An M3 screw has to lock a thin tube into the peak of a drone's tail, and the tube's 1 mm wall can't hold a thread. Design the insert that gives it one.

The aluminium tube is 16 mm outside and 14 mm inside. The screw comes in square to it, through a 3.4 mm hole on one side only, 22 mm from the tube's end. Assume 150 N along the tube as the worst pull between tube and peak. The insert goes in from the open end and is bonded there for good. It must not stick out, because the tube bottoms in a socket. The screw is undone when a tail panel is replaced. There are two such tubes in each aircraft, so 120 inserts a year.

A short solid cylinder is enough, turned from 6061 bar and cross-tapped M3. At 13.7 mm in diameter it leaves 0.15 mm all round for adhesive.

It is 24 mm long and centred on the screw, so it ends 10 mm inside the tube's end. The bond area is 3.14 x 13.7 x 24 = 1,030 mm², and 150 N loads it with only 0.15 MPa.

The thread runs right through the diameter. That gives the screw far more engagement than M3 needs in aluminium, which helps a joint that is undone again. A through hole is also easier to tap than a blind one.

One end has a 0.5 mm chamfer, so that it starts easily in the tube and doesn't scrape off all the adhesive.

The part in CadQuery (millimetres):

```python
"""Spar plug."""

import cadquery as cq

TAIL_SPARS = {2206: 16, 2338: 12}
TAIL_SPAR_WALL = 1

LEAD_IN = 0.5
SPAR_PLUG_D, SPAR_PLUG_L = TAIL_SPARS[min(TAIL_SPARS)] - 2 * TAIL_SPAR_WALL - 0.3, 24


def make_spar_plug():
    """Bonded into a front tail spar, it takes the lock screw's thread"""
    return (
        cq.Workplane("XY")
        .circle(SPAR_PLUG_D / 2)
        .extrude(SPAR_PLUG_L / 2, both=True)
        .faces("<Z")
        .edges()
        .chamfer(LEAD_IN)
        .cut(cq.Workplane("YZ").circle(3 / 2).extrude(SPAR_PLUG_D, both=True))  # M3
    )


result = make_spar_plug()
```
